Under a vacuum lifter's aluminium plate, something must bear on the work, keep metal away from it and resist sliding when the load hangs upright.
- Room: 269 x 124 mm, corners R12, inside a foam seal that stands 8 mm below the plate and should be squeezed by about half of that.
- Bonded to the plate's underside. Datum: plate centre.
- Air cells in the plate must stay open: 35 x 54 mm at (±85.5, ±30); 44 x 54 mm at (-28, ±30) and (28, -30); corners R7.
- A 40.6 mm filter recess at (31, 31.2) must stay reachable; its screw head stands 0.15 mm below the plate.
- Metal at least 3 mm off the work.
- Vacuum to -70 kPa must reach the whole face.
- 300 a year; cheap tooling.

At -70 kPa the 332 cm² inside the seal press with 2,330 N. EPDM rubber takes that easily: the land left between the openings sees about 0.15 MPa, and rubber gives the friction that an upright load needs.

I make it 4 mm thick. That stops the seal halfway through its 8 mm and leaves the filter's screw head 3.85 mm off the work.

Seven windows repeat the cells' outlines, so they add to the air space. The eighth opening is 42 mm round, which lets the 40 mm filter out past the rubber.

Flat rubber would seal itself to glass and cut the cells off from each other. Grooves 3 mm wide and 1.5 mm deep therefore cross the working face in both directions, from edge to edge. They open to one side only, so a plain two-part compression mould makes the mat, parting at the bonded face.

The part in CadQuery (millimetres):

```python
"""Support mat."""

import math
import cadquery as cq

PAD_L, PAD_W, PAD_R = 305, 160, 30
RIM = 2
SEAL_W = 16
MAT_T = 4
MAT_INSET = RIM + SEAL_W
CELL_X = ((6, 50), (68, 103))
CELL_Y = (3, 57)
CELL_R = 7
GROOVE_W, GROOVE_DEEP, GROOVE_X, GROOVE_Y = 3, 1.5, (28, 85, 119), (18, 42)  # air grooves from cell to cell
FILTER_D = 40
FILTER_WINDOW = 42
PORT_OFFSET = 11
PUMP_Y = -9.5
BARB_Y = 40.7
AIR_Y = PUMP_Y + BARB_Y
PORT_X = 20
FILTER_AT = (PORT_X + PORT_OFFSET, AIR_Y)


def pad_outline(inset=0):
    """Length, width and corner radius of the pad's outline, so far inside."""
    return PAD_L - 2 * inset, PAD_W - 2 * inset, PAD_R - inset


def cells():
    """Middle, length and width of each reserve cell."""
    every = [((a * sum(span) / 2, b * sum(CELL_Y) / 2), span[1] - span[0], CELL_Y[1] - CELL_Y[0]) for span in CELL_X for a in (-1, 1) for b in (-1, 1)]
    return [cell for cell in every if math.dist(cell[0], FILTER_AT) > FILTER_D / 2]


def rounded_plate(length, width, radius):
    return cq.Workplane("XY").rect(length, width).extrude(MAT_T).edges("|Z").fillet(radius)


length, width, _ = pad_outline(MAT_INSET)
mat = rounded_plate(*pad_outline(MAT_INSET))
for (x, y), cell_length, cell_width in cells():
    mat = mat.cut(rounded_plate(cell_length, cell_width, CELL_R).translate((x, y, 0)))
mat = mat.cut(cq.Workplane("XY").center(*FILTER_AT).circle(FILTER_WINDOW / 2).extrude(MAT_T))

for x in GROOVE_X:
    mat = mat.cut(cq.Workplane("XY").pushPoints([(-x, 0), (x, 0)]).rect(GROOVE_W, width).extrude(GROOVE_DEEP))
for y in GROOVE_Y:
    mat = mat.cut(cq.Workplane("XY").pushPoints([(0, -y), (0, y)]).rect(length, GROOVE_W).extrude(GROOVE_DEEP))

result = mat
```
